A servo's gears turn on two fixed, hardened steel pins, 2.02 mm in diameter. We need a bush to steady the upper end of each pin in an aluminium cover.

Take the cover's ceiling as datum. The cover has a 3.5 mm seat, 2.5 mm deep, and a 3.3 mm pilot drilled to 3.1 mm. The pin comes from below and ends 3.0 mm above the ceiling. The gear on the pin ends 0.35 mm below the ceiling and rubs on the bush as it turns at up to 204 rpm (833 rpm on the other pin). Side load reaches about 350 N when the servo stalls. Grease is present. The cover is lowered blind over both pins. Two per servo, 40,000 a year.

Gear ends rub on this bush, and aluminium would gall against hardened steel, so it is brass. It is turned from bar and reamed in one chucking, which keeps bore and outside concentric.

The body is 3.52 mm, a 0.02 mm press in its seat, and 2.5 mm long to fill it. A flange 4.2 mm across and 0.3 mm thick stops it at the ceiling and gives the gear a thrust face, with 0.05 mm of end play left. The bore is 2.03 mm, 0.01 mm over the pin; pressing closes it slightly, so it is sized with a plug afterwards. A 0.15 mm countersink at the flange guides the pin in. Over the 2.65 mm of full bore, 350 N gives 350 / (2.02 × 2.65) = 65 MPa, acceptable for brass at an occasional stall.

The part in CadQuery (millimetres):

```python
"""Pin bush, drawn upside down: z = 0 is the cover's ceiling, and the flange, which hangs below it in the servo, points up."""

import cadquery as cq

SMALL_LEAD_IN = 0.15
PIN_SEAT = 2
PIN_PRESS = 0.02
CLOSE_FIT = 0.01
PIN_D = PIN_SEAT + PIN_PRESS
PIN_BORE = PIN_D + CLOSE_FIT
BUSH_SEAT, BUSH_PRESS, BUSH_L, BUSH_FLANGE_D, BUSH_FLANGE_T = 3.5, 0.02, 2.5, 4.2, 0.3

bush = (
    cq.Workplane("XY")
    .circle(BUSH_FLANGE_D / 2)
    .extrude(BUSH_FLANGE_T)
    .faces("<Z")
    .workplane()
    .circle((BUSH_SEAT + BUSH_PRESS) / 2)
    .extrude(BUSH_L)
    .faces("<Z")
    .edges()
    .chamfer(SMALL_LEAD_IN)
    .faces(">Z")
    .workplane()
    .cskHole(PIN_BORE, PIN_BORE + 2 * SMALL_LEAD_IN, 90)
)

result = bush
```
